This is the fixed half of a rotor's outrunner motor. It carries bearings and stator, and stands on the arm's end.

Heights are from the arm's axis, z up on the rotor's axis, x along the arm.
- Mount: two M8 cross bolts along y, at x = ±30, z = 52, each in a 12 mm sleeve 66 mm long between the cheeks. The mount's top is at z = 73, and the opening in it is 63 mm wide.
- Bearings: two 6003 (35 × 10 mm), at z = 80 to 90 and 111 to 121, with a 1.5 mm circlip above.
- Stator: bore 44 mm, z = 93 to 120, bonded. The air gap outside it is only 0.6 mm.
- Bell: 168 mm across, lower edge at z = 86, turning.
- Three phase leads come down at x = -44, in a 30 × 19 mm grommet.

Full thrust is 480 N upward, with up to 32 N m of torque. The stator needs cooling air. Make 32,000 a year, for outdoor use.

Tube, plate and feet in one piece, 32,000 times a year, make this a die casting in A380. Only the fits and the rim are machined.

The 0.6 mm air gap decides how. The 35 mm bearing bore and the 44 mm stator seat are turned in one chucking, so they share an axis. The tube between them is 4.5 mm thick. A shoulder at z = 93 sets the stator's height, and a groove above the upper bearing takes the circlip, which carries the 480 N of lift.

The plate starts at z = 77, clear of the mount. It thins from about 3 mm at the tube to 1.6 mm near the rim. The rim is 166 mm across and ends 1.5 mm below the bell. Twenty-six round holes let air up to the windings, and an oval slot takes the grommet.

Four feet reach down between the cheeks and are reamed for the 12 mm sleeves. With the bolts 60 mm apart, 32 N m pushes along each with about 530 N. Four ribs join the feet to the bearing tube.

CAD program (CadQuery, mm):

```python
"""Motor base."""

import math
import cadquery as cq

CROSS_BOLT_X = 30
CROSS_BOLT_Z = 52
CROSS_SLEEVE_D = 12
BELL_LOW = 86
BASE_Z, BASE_RIM_D, BASE_VENTS, BASE_TUBE_TOP = 77, 166, 18, 125
STATOR_BORE = 44
STATOR_Z = 93
BEARING_D = 35
BEARING_W = 10
BEARING_Z = (80, 111)
PHASE_X = -44


def polar(radius, angle):
    return radius * math.cos(math.radians(angle)), radius * math.sin(math.radians(angle))


def slab(z, a0, a1, b0, b1, radius=0):
    sketch = cq.Sketch().rect(a1 - a0, b1 - b0)
    if radius:
        sketch = sketch.vertices().fillet(radius).reset()
    return sketch.moved(cq.Location(cq.Vector((a0 + a1) / 2, (b0 + b1) / 2, z)))


def turned(points):
    """A piece revolved about z from its half section (r, z)."""
    return cq.Workplane("XZ").polyline(points).close().revolve(360, (0, 0, 0), (0, 1, 0))


CIRCLIP_Z, CIRCLIP_GROOVE = BEARING_Z[1] + BEARING_W, (37, 1.6)  # DIN 472, 35

stock, rim, bore, seat = 0.5, BASE_RIM_D / 2, BEARING_D / 2, STATOR_BORE / 2
part = turned([
    (bore - 3, BASE_Z),
    (rim + stock, BASE_Z),
    (rim + 0.3, BELL_LOW - 1.5),
    (rim - 1.5, BELL_LOW - 1.5),
    (rim - 1.8, BASE_Z + 1.6),
    (seat + 3, BASE_Z + 3.2),
    (seat + 2.5, STATOR_Z + stock),
    (seat + 0.8, STATOR_Z + stock),
    (seat + 0.3, BASE_TUBE_TOP + stock),
    (bore - 0.3, BASE_TUBE_TOP + stock),
    (bore - 1, BEARING_Z[0] + stock),
    (bore - 2.8, BEARING_Z[0] + stock),
])

# four feet
x, y = CROSS_BOLT_X, 27.5
foot = cq.Workplane("XY").placeSketch(
    slab(BASE_Z, x * 0.4, x * 1.31, y - 3, y + 3, 2),
    slab(CROSS_BOLT_Z - 10, x * 0.75, x * 1.29, y - 2.4, y + 2.4, 2),
).loft()
feet = foot.mirror("YZ", union=True).mirror("XZ", union=True)
part = part.union(feet)

# ribs from the bearing tube to the feet
rib = cq.Workplane("XY").placeSketch(
    slab(BASE_Z, bore - 2, 38, -1.6, 1.6),
    slab(BASE_Z - 10, bore, 37, -1.1, 1.1),
).loft()
for angle in (45, 135, 225, 315):
    part = part.union(rib.rotate((0, 0, 0), (0, 0, 1), angle))

# vents and phase slot, with draft
base = cq.Workplane("XY", origin=(0, 0, BASE_Z))
part = part.cut(base.polarArray(68, 10, 360, BASE_VENTS).circle(17 / 2).extrude(5, taper=-3))
part = part.cut(
    base.pushPoints([polar(47, angle) for angle in (-12, 12, 66, 90, 114, 246, 270, 294)])
    .circle(16 / 2)
    .extrude(5, taper=-3)
)
phase_slot = slab(BASE_Z, PHASE_X - 9.5, PHASE_X + 9.5, -15, 15, 7)
part = part.cut(cq.Workplane("XY").placeSketch(phase_slot).extrude(5, taper=-3))

# stator seat and top of the tube
part = part.cut(turned([
    (seat - 0.02, STATOR_Z),
    (31, STATOR_Z),
    (31, 130),
    (0, 130),
    (0, BASE_TUBE_TOP),
    (seat - 0.52, BASE_TUBE_TOP),
    (seat - 0.02, BASE_TUBE_TOP - 0.5),
]))

# rim
part = part.cut(turned([(rim, BASE_Z), (rim + 1, BASE_Z), (rim + 1, BELL_LOW), (rim, BELL_LOW)]))

# bearing bore with circlip groove and chamfered mouth
groove = CIRCLIP_GROOVE[0] / 2
part = part.cut(turned([
    (0, BEARING_Z[0]),
    (bore, BEARING_Z[0]),
    (bore, CIRCLIP_Z),
    (groove, CIRCLIP_Z),
    (groove, CIRCLIP_Z + CIRCLIP_GROOVE[1]),
    (bore, CIRCLIP_Z + CIRCLIP_GROOVE[1]),
    (bore, BASE_TUBE_TOP - 0.5),
    (bore + 0.5, BASE_TUBE_TOP),
    (bore + 0.5, BASE_TUBE_TOP + 1),
    (0, BASE_TUBE_TOP + 1),
]))

# cross bolt sleeves through the feet
part = part.cut(
    cq.Workplane("XZ")
    .pushPoints([(-CROSS_BOLT_X, CROSS_BOLT_Z), (CROSS_BOLT_X, CROSS_BOLT_Z)])
    .circle(CROSS_SLEEVE_D / 2)
    .extrude(35, both=True)
)

result = part
```
